This part holds the right-angle drive of a sewer robot: a lengthwise gearmotor turns a cross shaft through two equal mitre gears. Datum: the cross shaft's axis at the robot's middle plane.

- Motor axis: same height, 3 mm to the near side. Gearhead: face 73 mm ahead, 42 mm in diameter, pilot 28 mm, four M4 threads on a 35 mm circle. Its output carries torque only.
- Motor-side shaft: two bearings 15 × 28 × 7, starting 35.5 and 66 mm ahead and running rearwards. Gear thrust pushes forwards.
- Cross shaft: bearing 15 × 28 × 7 from 29.5 to 22.5 mm on the near side, and 12 × 28 × 8 from 21 to 29 mm on the far side.
- Mitre gears: 43 mm in diameter, backs 24 mm from their apex, fitted from the rear.
- Gears outside start 30.5 mm out on the near side and 31 on the far.
- Floor plate 20 mm below, hollowed to 22.5 mm under the gears and the neck. Four M4 screws from underneath, 26.5 mm to each side, 29 mm ahead and 14 mm behind.
- Grease lid on top, 18.5 mm above, hollowed to 22.5 mm over the gears: two M3 screws 25 mm out, one 29 mm ahead on the near side, one 14 mm behind on the far.
- 13.6 Nm on each shaft; grease; 40 a year.

At 13.6 Nm the mitre teeth push with about 13.6 / 0.0165 = 820 N, and the gears mesh well only if both axes stay put. So one block holds all four bearings, milled from 6061 aluminium.

It is a fork with a neck. The fork's cheeks, 7 and 9 mm thick, carry the cross shaft. One 28 mm bore runs through both from the near side and ends at a 1 mm lip, so the two seats line up. The neck carries the motor-side shaft. Its bore is cut from inside the fork and stops at a shoulder ahead of the front bearing, which takes the thrust.

The fork is open to the rear, with a 44 mm round relief through which the gear passes. The relief cuts 2 mm into the near cheek and leaves it 5 mm thick at the shafts' height. The gearhead's screws run the length of the neck, with their heads in the fork, because the neck is no wider than the gearhead. At 60 mm across, the block stays at least 0.5 mm off the gears outside. Four M4 threads in the base take the floor screws, and two M3 threads in the top take those of the grease lid.

The model, in OpenSCAD:

```openscad
// Drive carrier. A fork for the cross shaft, and a neck for the mitre shaft's bearings and the gearhead.

$fn = 96;
eps = 0.01;

SIDES = [-1, 1];
PITCH_3 = 0.5;
PITCH_4 = 0.7;
CLEAR_4 = 4.5;
CAP_HEAD_4 = 7;  // ISO 4762: head
SNUG = 0.01;
SMALL_BEARING = [12, 28, 8];  // 6001
TRAVEL_Y = -3;
MITRE_D = 43;
MITRE_BACK = 24;
CARRIER_FRONT = -37;
CARRIER_REAR = 19;
CARRIER_Y = 30;
CARRIER_LOW = -20;
CARRIER_TOP = 18.5;
CARRIER_WALL = 9;
CARRIER_SPOT = 0.5;
CHEEKS = [-23, TRAVEL_Y + MITRE_BACK];
MITRE_RELIEF = CARRIER_FRONT + CARRIER_WALL + 4.5;
MITRE_BEARING = [15, 28, 7];  // 6902
MITRE_BEARING_XS = [-35.5, -66];
CARRIER_NECK = -73;
CARRIER_SCREWS = [for (x = [-29, 14], side = SIDES) [x, side * 26.5]];
GREASE_LID_SCREWS = [[-29, -25], [14, 25]];
GEARHEAD_D = 42;
GEARHEAD_PILOT = 28;
GEARHEAD_SCREWS = [for (k = [0:3]) 17.5 * [cos(45 + 90 * k), sin(45 + 90 * k)]];  // planetary gearhead of size 42

function unit(v) = v / norm(v);

// The points of a square corner p between its neighbours: c > 0 chamfers it, c < 0 rounds it.
function corner(p, before, after, c) =
    let (u = unit(before - p), v = unit(after - p), r = abs(c), steps = $fn / 4)
    c > 0
        ? [p + c * u, p + c * v]
        : [for (i = [0:steps])
            let (a = 90 * i / steps)
            p + r * (u + v) - r * (cos(a) * v + sin(a) * u)];

// A face through the corners [u, v, c].
module outline(corners) {
    n = len(corners);
    xy = [for (c = corners) [c[0], c[1]]];
    polygon([for (i = [0:n - 1])
        each corner(xy[i], xy[(i + n - 1) % n], xy[(i + 1) % n], corners[i][2])]);
}

// A block between the pairs x, y and z, its upright edges rounded to r.
module slab(x, y, z, r) {
    translate([x[0], y[0], z[0]])
        linear_extrude(z[1] - z[0])
            offset(r = r) offset(delta = -r)
                square([x[1] - x[0], y[1] - y[0]]);
}

module drilled(d, depth) {
    translate([0, 0, -depth])
        cylinder(d = d, h = depth + eps);
}

// A thread; in a blind hole the tap drill goes two pitches deeper.
module tapped(d, depth, pitch) {
    drilled(d, depth);
    drilled(d - pitch, depth + 2 * pitch);
}

// A seat with a lead-in chamfer.
module bored(d, depth, lead = 0.5) {
    drilled(d, depth);
    translate([0, 0, -lead])
        cylinder(r1 = d / 2, r2 = d / 2 + lead + eps, h = lead + eps);
}

wall = CARRIER_FRONT + CARRIER_WALL;
near_neck = TRAVEL_Y - GEARHEAD_D / 2;
far_neck = TRAVEL_Y + GEARHEAD_D / 2;

module mouth() {
    translate([wall, TRAVEL_Y, 0])
        rotate([90, 0, 90])
            children();
}

difference() {
    translate([0, 0, CARRIER_LOW])
        linear_extrude(CARRIER_TOP - CARRIER_LOW)
            outline([
                [CARRIER_NECK, near_neck, 2.4],
                [CARRIER_FRONT, near_neck, -4.5],
                [CARRIER_FRONT, -CARRIER_Y, -1.4],
                [CARRIER_REAR, -CARRIER_Y, -4],
                [CARRIER_REAR, CARRIER_Y, -4],
                [CARRIER_FRONT, CARRIER_Y, -1.4],
                [CARRIER_FRONT, far_neck, -4.5],
                [CARRIER_NECK, far_neck, 2.4]
            ]);

    slab([wall, CARRIER_REAR + 10], CHEEKS, [CARRIER_LOW - eps, CARRIER_TOP + eps], 4.2);
    translate([CARRIER_REAR, TRAVEL_Y, 0])
        rotate([90, 0, 90])
            drilled(MITRE_D + 1, CARRIER_REAR - MITRE_RELIEF);  // passes the mitre gear

    // cross shaft's bearings
    translate([0, -CARRIER_Y, 0])
        rotate([90, 0, 0])
            bored(SMALL_BEARING[1] - SNUG, CARRIER_Y + CHEEKS[1] + SMALL_BEARING[2]);
    translate([0, CARRIER_Y, 0])
        rotate([-90, 0, 0])
            drilled(SMALL_BEARING[1] - 4, 2);

    // mitre shaft's bearings and the gearhead
    mouth() {
        translate([0, 0, 4])
            drilled(MITRE_BEARING[1] - SNUG, wall + 4 - MITRE_BEARING_XS[1]);
        drilled(MITRE_BEARING[1] - 4, wall - CARRIER_NECK + eps);
        for (screw = GEARHEAD_SCREWS)
            translate(screw) {
                drilled(CLEAR_4, wall - CARRIER_NECK + eps);
                translate([0, 0, 7])
                    drilled(CAP_HEAD_4 + 0.5, 7 + CARRIER_SPOT);
            }
    }
    translate([CARRIER_NECK, TRAVEL_Y, 0])
        rotate([0, -90, 0])
            bored(GEARHEAD_PILOT, 2.5);

    for (screw = CARRIER_SCREWS)
        translate([screw[0], screw[1], CARRIER_LOW])
            rotate([180, 0, 0])
                tapped(4, 8.3, PITCH_4);
    for (screw = GREASE_LID_SCREWS)
        translate([screw[0], screw[1], CARRIER_TOP])
            tapped(3, 6.8, PITCH_3);
}
```
